A delivery robot's lower side is a thin metal sheet that hides the hip drives. Midway between the two hips it needs support from the chassis behind it.

- Chassis plate: 8 mm thick, with a 5.5 mm hole for an M5 screw.
- Side sheet: 2.5 mm thick, parallel to the plate, with a 5.5 mm hole on the same axis. The clear distance between plate and sheet is 66.5 mm.
- A knee may press on the sheet with 200 N; the sheet must not rattle or pull away either.
- Moving cables pass 24 mm from the axis, so stay within 15 mm of it.
- Road spray reaches this space.
- 40 are needed a year.

The job is to hold two parallel faces 66.5 mm apart, in push and in pull. A plain round post with a thread in each end does both, and one M5 screw through each neighbour is enough.

It is turned from 12 mm 6061 bar, which stands up to spray. Facing both ends on the lathe sets the length, the only size that matters to the sheet's position. Around the M5 threads 3.5 mm of wall remains. Even there 200 N gives only 200 / 93 mm² = 2 MPa, so the diameter is set by the thread and by a steady seat, and it stays far inside the 15 mm allowed.

Each thread is 11 mm deep, over two diameters, with the core hole drilled a little deeper for the tap. The ends have 0.5 mm chamfers. Both ends are alike, so the post cannot be fitted the wrong way round.

The part in build123d (millimetres):

```python
"""Skirt post."""

import math
from typing import NamedTuple
from build123d import *

ARM_Y = 214
HALF_W = 241
SHEET = 2.5
SKIRT_Y = HALF_W - SHEET
LEAD = 0.5
Z_MOUNT = -42
PLATE_Y = ARM_Y + Z_MOUNT  # the hip plate's outer face
PITCH = {2.5: 0.45, 3: 0.5, 4: 0.7, 5: 0.8, 6: 1, 8: 1.25, 16: 1.5}
CLEAR = {2.5: 2.9, 3: 3.4, 4: 4.5, 5: 5.5, 6: 6.6, 8: 8.5}
X, Y, Z = Vector(1, 0, 0), Vector(0, 1, 0), Vector(0, 0, 1)
HEAD = (Align.CENTER, Align.CENTER, Align.MAX)


class Holes(NamedTuple):
    """Like holes that go in against `out`. kind: drill, ream, tap, sink (countersunk for that screw) or flat (flat bottom)."""

    kind: str
    d: float
    points: list
    out: Vector
    depth: float
    through: bool = True

    def places(self, lift=0):
        return [facing(Vector(p) + self.out * lift, self.out) for p in self.points]

    def reversed(self):
        """The same through holes, entered from the other side."""
        return self._replace(points=[tuple(Vector(p) - self.out * self.depth) for p in self.points], out=-self.out)

    def as_(self, kind, d, lift, depth, through=True):
        """The same pattern in the piece that lies `lift` further out."""
        return Holes(kind, d, [tuple(Vector(p) + self.out * lift) for p in self.points], self.out, depth, through)


def facing(at, out):
    return Plane(at, x_dir=Y.cross(out) if abs(Vector(out).Y) < 0.9 else X, z_dir=out).location


def cut(*groups):
    """Cuts groups of holes from the part that is being built."""
    for h in groups:
        with Locations(*h.places()):
            Cylinder((CLEAR[h.d] if h.kind == "sink" else h.d) / 2, h.depth, rotation=(0, 0, 35), align=HEAD, mode=Mode.SUBTRACT)
            if h.kind == "tap" and not h.through:
                Cylinder((h.d - PITCH[h.d]) / 2, h.depth + 3 * PITCH[h.d], rotation=(0, 0, 35), align=HEAD, mode=Mode.SUBTRACT)
            if h.kind == "ream" and not h.through:
                Cylinder(h.d / 2 - 0.1, h.depth + 1, align=HEAD, mode=Mode.SUBTRACT)
            if h.kind == "sink":
                Cone(h.d / 2, 1.12 * h.d, 0.62 * h.d, rotation=(0, 0, 35), align=HEAD, mode=Mode.SUBTRACT)


def broken(profile):
    """The corners of a turned profile; a third number on a point is its chamfer."""
    points = []
    for before, here, after in zip(profile[-1:] + profile, profile, profile[1:] + profile[:1]):
        if len(here) == 2:
            points.append(here)
            continue
        for other in (before, after):
            share = here[2] / math.dist(here[:2], other[:2])
            points.append((here[0] + (other[0] - here[0]) * share, here[1] + (other[1] - here[1]) * share))
    return points


def half_section(profile):
    with BuildSketch(Plane.XZ) as section:
        Polygon(*broken(profile), align=None)
    return section.sketch


POST_L = SKIRT_Y - PLATE_Y
SKIRT_STAY = [(0, 0), (6, 0, LEAD), (6, POST_L, LEAD), (0, POST_L)]
STAY_TAPS = [Holes("tap", 5, [(0, 0, 0)], -Z, 11, False), Holes("tap", 5, [(0, 0, POST_L)], Z, 11, False)]


def through(d, points, out, t):
    return Holes("drill", d, points, out, t)


with BuildPart() as post:
    revolve(half_section(SKIRT_STAY), Axis.Z)
    cut(*STAY_TAPS)

result = post.part
```
